If a robot's elbow overruns, two bought buffers on the elbow strike an anvil on the lower arm. Design the piece that holds them. From the elbow axis: x forward, z up, y to the left, in mm.

- It mounts on the elbow's flat front, x = 131, of cast aluminium. There is metal for threads 40 mm deep over y 53 to 119, z 29 to 57, and over y 90 to 119 up to z 132. Round these places the wall is 23 mm thick.
- Buffers: 60 x 22 mm, 25 high, each with two M4 screws 30 apart. They lie at y 122 to 144.
- Centres of their striking faces: x 171, z 56, facing down and 5° forward; and x 111, z 142, facing rearward and 25° up.
- Each may be struck with 100 kN, one at a time.
- Keep clear of a gear case of radius 102 round y 0, z 170, with a lug reaching radius 121 at 50° below the horizontal on the left.
- The elbow's left side ends at y 119. Beyond it, up to y 148, stands a reducer's flange of radius 125 round the elbow axis.
- The arm's head passes at y 150 within radius 127 of the elbow axis, and beyond that at y 147.5, as cast. The anvil below it begins at y 123.

1,500 a year, outdoors never, coolant mist always.

The two blows act differently. The first pushes the block upward along the joint; the second pulls it forward off the elbow. Both act outboard of the screws, so the foot has to be stiff. I mill it from one block of C45.

The foot is 23 mm thick and held by five M12 x 50 screws of grade 12.9, three in a column near the buffers and two low down. That leaves 27 mm of thread in the aluminium. Two 8 mm spring pins share the shear. I estimate up to 74 kN on the worst screw in the pulling case, of about 82 that it bears; this needs a test.

The nose that carries the buffers is 28 mm thick and ends at y 144, 3.5 mm short of the arm's head. Its seats lie 25 mm behind the striking faces, at the given angles, so each buffer meets the anvil flat. A ledge remains beside each seat, up to y 121, and the anvil passes it by 2 mm as the buffer yields.

Three steps cut away the upper inner side, where the gear case and its lug stand. The block is tumbled and painted.

The model, in OpenSCAD:

```openscad
/* J3 stop block. */

$fn = 96;
eps = 0.1;

elbow_front = 131;
anvil_below = 162;
anvil_half = 79;
anvil_taper = 13;
j3_range = [-80, 190];

stop_pad = [60, 22, 25];
stop_y = [54, 144];
stop_foot = 23;
stop_ledge = stop_y[1] - stop_pad[1] - 1;
pad_y = stop_y[1] - stop_pad[1] / 2;
foot_top = elbow_front + stop_foot;

// x, z, corner radius
stop_block = [
    [elbow_front - 1, 30, 0],
    [foot_top + 1, 30, 0],
    [foot_top + 1, 56, 11],
    [192, 59, 5],
    [201, 88, 5],
    [149, 164, 0],
    [elbow_front - 12, 164, 0],
    [elbow_front - 12, 70, 5]
];
stop_reliefs = [[85, 70], [95, 104], [104, 127]];  // y, z
stop_rib = 116;
stop_pin = [8, 28];                                // diameter, length
stop_pins = [[76, 60], [94, 83]];                  // y, z

// J3 stop bolts, M12
stop_bolts = [[106, 72], [106, 94], [106, 116], [67, 43], [92, 43]];  // y, z
stop_bolt_hole = 13.5;

// J3 buffer screws, M4 x 10
buffer_screws = [-15, 15];
buffer_thread = 4;
buffer_tap_drill = 3.3;
buffer_pitch = 0.7;
buffer_floor = 3 - (10 + 1.6 * buffer_pitch);

function unit(v) = v / norm(v);

// The points of corner b, between a and c, rounded to radius r
function corner(a, b, c, r) =
    r == 0 ? [b] :
    let (
        u = unit(a - b),
        v = unit(c - b),
        half = acos(u * v) / 2,
        centre = b + unit(u + v) * r / sin(half),
        start = b + u * r / tan(half) - centre,
        from = atan2(start[1], start[0]),
        turn = -sign(cross(u, v)) * (180 - 2 * half),
        n = ceil($fn * abs(turn) / 360)
    )
    [for (i = [0:n]) centre + r * [cos(from + turn * i / n), sin(from + turn * i / n)]];

function xy(p) = [p[0], p[1]];

module outline(points) {
    n = len(points);
    polygon([
        for (i = [0:n - 1])
            each corner(xy(points[(i + n - 1) % n]), xy(points[i]),
                        xy(points[(i + 1) % n]), points[i][2])
    ]);
}

// Puts its children on both buffer seats, z out of the seat
module on_stop_pads() {
    for (i = [0, 1]) {
        side = 2 * i - 1;
        rotate([0, j3_range[i] + 2 * side, 0])
            translate([-side * anvil_half, pad_y, -anvil_below])
                rotate([0, side * (90 + anvil_taper), 0])
                    translate([0, 0, -stop_pad[2]])
                        children();
    }
}

// Holes along x, from a to b, at points (y, z)
module drill_x(points, d, a, b) {
    for (p = points)
        translate([a, p[0], p[1]])
            rotate([0, 90, 0])
                cylinder(d = d, h = b - a);
}

module box(low, high) {
    translate(low) cube(high - low);
}

difference() {
    translate([0, stop_y[1], 0])
        rotate([90, 0, 0])
            linear_extrude(stop_y[1] - stop_y[0])
                outline(stop_block);

    // buffer seat
    on_stop_pads()
        box([-80, stop_ledge - pad_y, 0], [80, stop_y[1] - pad_y + 1, 80]);

    // side of the foot
    box([60, 105, -50], [260, stop_ledge + eps, 54]);

    // gear case relief
    for (r = stop_reliefs)
        box([60, stop_y[0] - 1, r[1]], [260, r[0], 220]);

    // top of the foot
    box([foot_top, -10, -30], [202, stop_rib, 220]);

    // joint face
    box([elbow_front - 13, -10, -30], [elbow_front, stop_ledge, 220]);

    // J3 stop bolts
    drill_x(stop_bolts, stop_bolt_hole, elbow_front - 0.5, foot_top + eps);

    // stop pins
    drill_x(stop_pins, stop_pin[0], elbow_front - eps, elbow_front + stop_pin[1] / 2 + 1);

    // J3 buffer screws
    on_stop_pads()
        for (x = buffer_screws)
            translate([x, 0, buffer_floor]) {
                cylinder(d = buffer_thread, h = eps - buffer_floor);
                translate([0, 0, -2 * buffer_pitch])
                    cylinder(d = buffer_tap_drill, h = 2 * buffer_pitch + eps);
            }
}
```
